A cargo rail on a drone hangs at its rear on a load cell, but must be free to move along its length, since the legs that carry the cells spread by 4 mm in a landing. The rail is a square tube, 15.9 mm outside with a 1.2 mm wall. Its outer side has a lengthwise slot 8.6 mm wide, open to the rear, and the cell's flat face lies against that side. The cell has two M4 threads, 15 mm apart along the rail, at the height of its centre. Design the piece that links the two: it carries 260 N downward in a hard landing, on a left or a right rail, in dust and rain, without grease. 48 are needed a year.

It must slide dry on aluminium, and PA12 does. Sintering gives the small stepped block and its deep screw seats without tools.

The block stands inside the rail, 13.2 mm square and 27 mm long, with 0.3 mm of play. I put all the height's play underneath, so that the rail's roof already lies on the block and the cell reads without a dead zone. Over that roof 260 N is less than 1 MPa. The end edges are chamfered by 0.8 mm, so that the rail slides on easily.

A tongue 8 mm high and 25 mm long passes through the slot and ends flush with the rail's outer side, on the cell. The screws pull it against the cell and never clamp the rail. Their heads sit in 8.5 mm bores that leave 5 mm of material under them. The piece is symmetrical end for end, so one form serves both rails.

The part in OpenSCAD (millimetres):

```openscad
// Rail slider. Screwed to the rear cell by its tongue, it stands in the rail's bore, whose roof lies on it.

$fn = 96;

CLEAR_M4 = 4.5;
RAIL_SIDE = 15.875;
RAIL_WALL = 1.2;
RAIL_ACCESS_D = 8.5;
SLIDER_L = 27;
SLIDER_TONGUE = 8;
SLIDER_GRIP = 5;
RAIL_PLAY = 0.3;
CELL_LIVE = [190, 205];

SLIDER_Y = (CELL_LIVE[0] + CELL_LIVE[1]) / 2;
RAIL_PLUG = RAIL_SIDE - 2 * RAIL_WALL - RAIL_PLAY;
PLUG_CHAMFER = 0.8;

// A block along y, chamfered around both ends.
module plug(side, length, c) {
    hull() {
        cube([side, length - 2 * c, side], center = true);
        cube([side - 2 * c, length, side - 2 * c], center = true);
    }
}

// A hole along +x for each screw, from 100 out.
module holes(d, depth) {
    for (y = CELL_LIVE)
        translate([-100, y - SLIDER_Y, 0])
            rotate([0, 90, 0])
                cylinder(d = d, h = depth);
}

difference() {
    union() {
        translate([0, 0, RAIL_PLAY / 2])
            plug(RAIL_PLUG, SLIDER_L, PLUG_CHAMFER);
        translate([0, -(SLIDER_L - 2) / 2, -SLIDER_TONGUE / 2])
            cube([RAIL_SIDE / 2, SLIDER_L - 2, SLIDER_TONGUE]);
    }
    holes(RAIL_ACCESS_D, 100 + RAIL_SIDE / 2 - SLIDER_GRIP);
    holes(CLEAR_M4, 200);
}
```
